This part joins the front half of a small indoor walking robot to its body frame; measure from the rear face of an upright cross plate, the level of the frame's underside and the centre line. The cross plate has two M3 holes on the centre line, 10 and 24 mm up, and the frame has M3 threads 65.5 and 127.5 mm back, 9 mm to each side, with a bulkhead whose rear face is 134.5 mm back. On the way the part carries a sensor board on M2 standoffs, 15 mm back and 10.5 mm right, and 36 mm back and 10.5 mm left; above the cross plate it passes through a notch 32 mm wide and backs a battery's foam pad, 30 mm square, from 40 to 70 mm up. The weight ahead bends it with 1.2 N m at the first frame threads, three times that in a drop, and we need one a year.

One strip can do all of this: flat under the frame, then up behind the cross plate. It is 5052-H32 aluminium, laser-cut with its holes and bent on a brake, with inside radii of 3 mm, equal to the thickness.

The thickness comes from the first pair of frame screws. Two 3.4 mm holes leave 23.2 mm of the 30 mm width. At 3.6 N m, 3 mm sheet sees 103 MPa there, against a yield of about 190; 2 mm sheet would see 233 and bend.

The flat runs back to the bulkhead's rear face. The screw pairs are 62 mm apart, so the moment reaches the frame as a couple of 58 N. The 30 mm width backs the whole foam pad and leaves 1 mm each side in the notch. The upright's straight part ends 71 mm up, just above the pad, and its top is turned back, with a straight of 20 mm.

The part in build123d (millimetres):

```python
"""Spine."""

import math
from functools import cache
from build123d import *

HUB_Z = 89  # height of the axles, and radius of a wheel-leg
DECK_Z = HUB_Z + 14  # middle of the cross plate's height
JOINT_X = -105
TAIL_X = 130
M2_HOLE, M3_HOLE = 2.4, 3.4
KIT_WALL = 3
END_TAB_Y = 36
CLIP_EAR_Z = 6.5
CLIP_END = END_TAB_Y + CLIP_EAR_Z
TAIL_HINGE_REACH = 28
FRAME_L = 104
FRAME_Z = DECK_Z - 17
BULKHEAD_X = 22.5
FRAME_X = TAIL_X - TAIL_HINGE_REACH - FRAME_L / 2
SPINE_SCREWS = [(x, y) for x in (-45, 17) for y in (-9, 9)]
STRIP_W = 30
STRIP_T = 2
JOINT_PLATE_X = JOINT_X + CLIP_END
SPINE_BOLT_Z = 7
SPINE_T, SPINE_R = 3, 3
SPINE_X, SPINE_END_X = JOINT_PLATE_X + STRIP_T + SPINE_T / 2, FRAME_X + BULKHEAD_X + KIT_WALL / 2  # the end lies under the frame
SPINE_BEND = SPINE_R + SPINE_T / 2
SPINE = ((SPINE_END_X, FRAME_Z - SPINE_T / 2), 180, ((SPINE_END_X - SPINE_X - SPINE_BEND, -90, SPINE_R), (68, -83, SPINE_R), (20, 0, 0)))
TILT_BOARD_X = -35
TILT_BOARD_HOLES = [(-10.5, 10.5), (10.5, -10.5)]


def straights(course, t):
    """A place at the start of each straight of a bent strip: x runs along it, z to its left, from the middle of the sheet."""
    (x, z), heading, rows = course
    at, found = Pos(x, 0, z) * Rot(0, -heading, 0), []
    for length, bend, radius in rows:
        found.append(at)
        r = math.copysign(radius + t / 2, bend)
        at = at * Pos(length, 0, r) * Rot(0, -bend, 0) * Pos(0, 0, -r)
    return found


SPINE_HOLES = (
    [(0, SPINE_END_X - FRAME_X - x, y, M3_HOLE) for x, y in SPINE_SCREWS]
    + [(0, SPINE_END_X - TILT_BOARD_X - x, y, M2_HOLE) for x, y in TILT_BOARD_HOLES]
    + [(1, DECK_Z + s * SPINE_BOLT_Z - SPINE[0][1] - SPINE_BEND, 0, M3_HOLE) for s in (-1, 1)]
)


def bent_strip(course, t, width, holes):
    starts, rows = straights(course, t), course[2]
    with BuildPart() as strip:
        for start, (length, bend, radius) in zip(starts, rows):
            with Locations(start):
                Box(length, width, t, align=(Align.MIN, Align.CENTER, Align.CENTER))
            if bend:
                with BuildSketch(Plane(start * Pos(length, 0, 0) * Rot(0, 90, 0))):
                    Rectangle(t, width)
                centre = start * Pos(length, 0, math.copysign(radius + t / 2, bend))
                revolve(axis=Axis(centre.position, (0, -math.copysign(1, bend), 0)), revolution_arc=abs(bend))
        for k, along, across, d in holes:
            with Locations(starts[k] * Pos(along, across)):
                Cylinder(d / 2, t + 1, mode=Mode.SUBTRACT)
    return strip.part


@cache
def make_spine():
    """Joins the cross plate to the body frame, carries the sensor board, and rises behind the battery.

    x runs back from the robot's middle axle, y to the right and z up from the floor:
    the cross plate's rear face is at x = -60.5, the frame's underside at z = 86.
    """
    return bent_strip(SPINE, SPINE_T, STRIP_W, SPINE_HOLES)


result = make_spine()
```
